- Covers the outer side of a mower's drive wheel and hides its screw.
- Datum: the outer face of the wheel's web, on the axis. The wheel's rim ends 36 mm out; nothing may stand beyond it.
- The rim's bore is 155 mm at the mouth and narrows by 0.8 mm toward the web.
- Six ribs, at 30°, 90° and so on, end 16 mm out and can support the part.
- The hub and its screw head reach 26.7 mm out, within 10 mm of the axis.
- The web is 3 mm thick and has slots at 60°, 180° and 300°. They reach from 46 to 50.2 mm from the axis and are 6.6 mm wide.
- It goes on by hand without tools, and stays on over kerbs.
- Sun, rain and grass; it is a visible face. 60,000 a year.

As a visible piece in full sun it is moulded in ASA, in a polished mould, with 2 mm walls.

Three hooks reach through the web's slots. Each is about 2 mm thick and 19 mm long, and its barb overlaps the back of the web by 0.5 mm. Snapping in strains it by 1.5 × 2 × 0.5 / 19² = 0.4%, which ASA bears easily. Tapered openings above the barbs let the mould reach them, so no slides are needed.

The face is dished. Its outer ring lies 0.5 mm inside the wheel's edge, and the middle 5 mm deeper. Three wide pockets go down until their undersides rest on the ribs, and three narrow ones between them carry the hooks. A knock is thus carried by the wheel, not by the hooks. A raised hexagon in the middle leaves 4.8 mm over the screw head. The hollow under it is 35.3 mm across its corners at the mouth, which keeps its sloping sides at 2 mm. With a hollow of 32 mm they would be 3.2 mm thick, and could leave sink marks that show on the polished face.

The rim has a small flat, where the gate's stub stays clear of the wheel.

CAD program (CadQuery, mm):

```python
"""Hub cap."""

import math
import cadquery as cq

DRAFT, RIB_DRAFT = 1.0, 0.6
WALL = 3.0
ROOT_COVE = 0.8
SHUT_OFF = 4.0  # the lean of a face on which a mould's halves meet
WHEEL_W = 36
RIM_R = (77.5, 81)
CAP_FLOOR = 16
CAP_WALL = 2
CAP_COVE = 1
HOOK_R = 50
HOOK_W = 6
CAP_POCKET = [(21, 9), (36, 35), (53, 39), (67, 13)]
CAP_VEE = [(22, 0), (66, -14), (66, 14)]
GATE_GAP = 0.8  # between a gated edge and its neighbour, for the gate's stub


def whole(half):
    """A symmetric outline from its left half."""
    return [(x, -y) for x, y in half] + half[::-1]


def rectangle(x0, x1, y0, y1):
    return [(x0, y0), (x1, y0), (x1, y1), (x0, y1)]


def polar(r, degrees):
    return r * math.cos(math.radians(degrees)), r * math.sin(math.radians(degrees))


def moved_in(corners, inset):
    """Corners (x, y), anticlockwise, of the outline that lies inset further in."""
    points, out = [cq.Vector(x, y, 0) for x, y in corners], []
    for k, p in enumerate(points):
        a, b = (p - points[k - 1]).normalized(), (points[(k + 1) % len(points)] - p).normalized()
        p = p + cq.Vector(-a.y - b.y, a.x + b.x, 0) * (inset / (1 + a.dot(b)))
        out.append((p.x, p.y))
    return out


def lean(height, draft=DRAFT):
    return abs(height) * math.tan(math.radians(draft))


def prism(corners, z0, z1, draft=DRAFT, inset=0.0):
    """A symmetric outline at z0, drawn up or down to z1 and narrowing by its draft."""
    plane = cq.Plane((0, 0, z0), (1, 0, 0), (0, 0, z1 - z0))
    return cq.Workplane(plane).polyline(moved_in(corners, inset)).close().extrude(abs(z1 - z0), taper=draft)


def across(corners, half_width):
    """A side view (x, z) drawn across to both sides."""
    return cq.Workplane("XZ").polyline(corners).close().extrude(half_width, both=True)


def turned(corners):
    """A half section (r, z) turned about the upright axis."""
    return cq.Workplane("XZ").polyline(corners).close().revolve(360, (0, 0, 0), (0, 1, 0))


def round_z(shape, count, start=0.0):
    shapes = shape.rotate((0, 0, 0), (0, 0, 1), start)
    for k in range(1, count):
        shapes = shapes.union(shape.rotate((0, 0, 0), (0, 0, 1), start + k * 360 / count))
    return shapes


def hook_taper(top):
    """The width of a hook, from a height down; it is HOOK_W where it enters the rim."""
    half = HOOK_W / 2 + lean(top, SHUT_OFF)
    return prism(rectangle(HOOK_R - 15, HOOK_R + 15, -half, half), top, -10, SHUT_OFF)


def hook_windows():
    """The openings in the hub cap through which the mould reaches the barbs; they taper with the hooks."""
    top, barb = CAP_FLOOR + CAP_WALL + 6, -WALL - 0.3
    side = [
        (HOOK_R - 0.3, top),
        (HOOK_R - 0.3 + lean(top - barb, RIB_DRAFT), barb),
        (HOOK_R + 11 - lean(top - barb, SHUT_OFF), barb),
        (HOOK_R + 11, top),
    ]
    return round_z(across(side, HOOK_W).intersect(hook_taper(top)), 3, 60)


r, face, floor, slope = RIM_R[0] - 0.3, WHEEL_W - 0.5, CAP_FLOOR + CAP_WALL, 12
spoke = face - 5
hook = [
    (HOOK_R - 2.2, CAP_FLOOR + 1),
    (HOOK_R + 0.7, CAP_FLOOR + 1),
    (HOOK_R + 0.7, -WALL - 0.9),
    (HOOK_R - 0.5, -WALL - 3.5),
    (HOOK_R - 1.7, -WALL - 3.5),
]

# the disc with the outsides of the pockets and vees, coved where they meet it
cap = (
    cq.Workplane("XY", origin=(0, 0, spoke - CAP_WALL))
    .circle(r)
    .extrude(CAP_WALL)
    .union(round_z(prism(whole(CAP_POCKET), spoke - 1, CAP_FLOOR, slope, -CAP_WALL + 0.2), 3))
    .union(round_z(prism(CAP_VEE, spoke - 1, CAP_FLOOR, slope, -CAP_WALL + 0.2), 3, 60))
)
underside = spoke - CAP_WALL
cap = (
    cap.edges("%LINE")
    .edges(cq.selectors.BoxSelector((-r, -r, underside - 0.1), (r, r, underside + 0.1)))
    .fillet(ROOT_COVE)
)
cone_r = 69.5 + lean(CAP_WALL, slope)
cap = cap.intersect(turned([(0, 0), (cone_r - lean(spoke, slope), 0), (cone_r, spoke), (0, spoke)]))

# the rim
rim = turned([
    (0, spoke - CAP_WALL),
    (69.5, spoke - CAP_WALL),
    (72, face - CAP_WALL),
    (r - CAP_WALL - 0.1, face - CAP_WALL),
    (r - CAP_WALL, spoke - 2),
    (r - 0.15, spoke - 2),
    (r, face),
    (70.5, face),
    (68, spoke),
    (0, spoke),
])
coved = (68, 72, r - CAP_WALL - 0.1)
rim = (
    rim.edges("%CIRCLE")
    .filter(lambda e: any(abs(e.radius() - x) < 0.01 for x in coved))
    .fillet(CAP_COVE)
)
cap = cap.union(rim)

# the hexagon
cap = cap.union(prism([polar(19, a) for a in range(30, 360, 60)], spoke, spoke + 3, 30))
cap = cap.cut(prism([polar(18.33, a) for a in range(30, 360, 60)], spoke - CAP_WALL - 1, spoke + 1, 30))  # keeps the hexagon's sides at CAP_WALL; starts lower, to trim the coves at the vees' tips

# the rooms of the pockets and vees
pocket, vee = (
    prism(corners, spoke + 2, floor, slope, -0.4).faces("<Z").edges().fillet(CAP_COVE)
    for corners in (whole(CAP_POCKET), CAP_VEE)
)
cap = cap.cut(round_z(pocket, 3)).cut(round_z(vee, 3, 60))

cap = cap.cut(prism(rectangle(RIM_R[0] - GATE_GAP - lean(face), r + 5, -15, 15), 0, face + 1))  # a flat for the gate
cap = cap.union(round_z(across(hook, HOOK_W).intersect(hook_taper(CAP_FLOOR + 1)), 3, 60))
cap = cap.cut(hook_windows())

result = cap
```
